- First reduction gear behind a servo's motor, free on a steel pin of 1.5 mm.
- Datum: the top of the deck boss it rests on, 3.2 mm across. The deck lies 0.85 mm lower.
- Motor pinion: brass, 9 teeth, module 0.3, 20 degrees, shift +0.35, 9.0 mm away, from -0.75 to 1.75 mm. Ratio 51:9.
- Next wheel: acetal, 50 teeth, module 0.3, shift -0.3, also 9.0 mm away, on the same side, from 0.95 to 2.35 mm. Ratio 10:50.
- The next gear on this pin rests on top, at 2.75 mm.
- Free radius round the pin at deck level: 8.1 mm.
- Up to 3,300 rpm; up to 13.6 N mm passed on at stall, the motor's 2.4 N mm times 51/9.
- Light grease, -20 to 60 °C, 200,000 pieces a year.

Speed matters more than strength here: 13.6 N mm on a 1.5 mm pitch radius is only 9 N at the pinion's teeth. I choose moulded PA6, which runs quietly against brass.

The 51-tooth wheel has to pass under the next one, whose teeth start at 0.95 mm. I make it 1.0 mm thick and let it hang 0.45 mm below the resting face, with a recess over the deck boss. That leaves 0.4 mm above the wheel and 0.4 mm below it. The 10-tooth pinion rises 2.2 mm from it and carries the next gear on its end.

The wheel's shift is -0.35, opposite to the motor pinion's, and the small pinion's is +0.3, so both centres stay at 9.0 mm. The bore is 1.54 mm for the 1.5 mm pin. All teeth come from one mould half and run true to the bore. The gate's mark lies in a pocket under the web.

The part in FreeCAD (millimetres):

```python
"""First gear. z = 0 is the wheel's underside, 0.45 mm below the top of the deck boss; Z points up, away from the deck."""

import math
import FreeCAD as App
import Part
from FreeCAD import Vector

FIT = 0.05  # by which the dish's fillets stay smaller than its depth
# module, pinion, wheel, pressure_angle, shift, pinion_thinning, wheel_thinning
STAGE_1 = (0.3, 9, 51, 20, 0.35, 0.1, 0.1)
STAGE_2 = (0.3, 10, 50, 20, 0.3, 0.05, 0.1)
GEAR_BORE = 1.54
PIN_LEAD_IN = 0.2
FIRST_FACE = 1.0
FIRST_H = 3.2
FIRST_RECESS, FIRST_DISH = (3.6, 0.45), (8.6, 13.2, 0.25)
FIRST_GATE_X = 3.2
GEAR_GATE_POCKET = (2.0, 0.3)


def spline(points):
    curve = Part.BSplineCurve()
    curve.interpolate(points)
    return curve.toShape()


def teeth(z, stage, pinion=False):
    """Involute teeth with round roots. A tooth points along +X."""
    module, pinion_count, wheel_count, pressure_angle, shift, pinion_thinning, wheel_thinning = stage
    count, shift, thinning = (pinion_count, shift, pinion_thinning) if pinion else (wheel_count, -shift, wheel_thinning)
    pressure = math.radians(pressure_angle)
    base_r = module * count / 2 * math.cos(pressure)
    tip_r = module * (count / 2 + 1 + shift)
    root_r = tip_r - 2.25 * module
    foot_r = max(base_r, root_r + 0.25 * module)
    pitch = 2 * math.pi / count

    def half_tooth(r):
        roll = math.acos(min(base_r / r, 1))
        return (math.pi / 2 + 2 * shift * math.tan(pressure) - thinning) / count + math.tan(pressure) - pressure - math.tan(roll) + roll

    def polar(r, angle):
        return Vector(r * math.cos(angle), r * math.sin(angle), z)

    radii = [foot_r + (tip_r - foot_r) * share for share in (0, 0.2, 0.55, 1)]
    edges = []
    for k in range(count):
        middle = k * pitch
        rising = [polar(r, middle - half_tooth(r)) for r in radii]
        falling = [polar(r, middle + half_tooth(r)) for r in reversed(radii)]
        edges += [
            spline(rising),
            Part.Arc(rising[-1], polar(tip_r, middle), falling[0]).toShape(),
            spline(falling),
            Part.Arc(falling[-1], polar(root_r, middle + pitch / 2), polar(foot_r, middle + pitch - half_tooth(foot_r))).toShape(),
        ]
    return Part.Face(Part.Wire(edges))


wheel = teeth(0, STAGE_1).extrude(Vector(0, 0, FIRST_FACE))
pinion = teeth(FIRST_FACE, STAGE_2, pinion=True).extrude(Vector(0, 0, FIRST_H - FIRST_FACE))

inner, outer, depth = FIRST_DISH
floor = FIRST_FACE - depth
dish = Part.makeCylinder(outer / 2, depth, Vector(0, 0, floor))
dish = dish.cut(Part.makeCylinder(inner / 2, depth, Vector(0, 0, floor)))
dish = dish.makeFillet(depth - FIT, [e for e in dish.Edges if abs(e.CenterOfMass.z - floor) < 0.01])

recess = Part.makeCylinder(FIRST_RECESS[0] / 2, FIRST_RECESS[1])
bore = Part.makeCylinder(GEAR_BORE / 2, FIRST_H)
lead_in = Part.makeCone(GEAR_BORE / 2, GEAR_BORE / 2 + PIN_LEAD_IN, PIN_LEAD_IN, Vector(0, 0, FIRST_H - PIN_LEAD_IN))

gate_r, gate_depth = GEAR_GATE_POCKET[0] / 2, GEAR_GATE_POCKET[1]
gate_pocket = Part.makeCone(gate_r, gate_r - gate_depth * math.tan(math.radians(30)), gate_depth, Vector(FIRST_GATE_X, 0, 0))

gear = wheel.cut(dish).fuse(pinion).removeSplitter()
for tool in (recess, bore, lead_in, gate_pocket):
    gear = gear.cut(tool)

result = gear
Part.show(result)
```
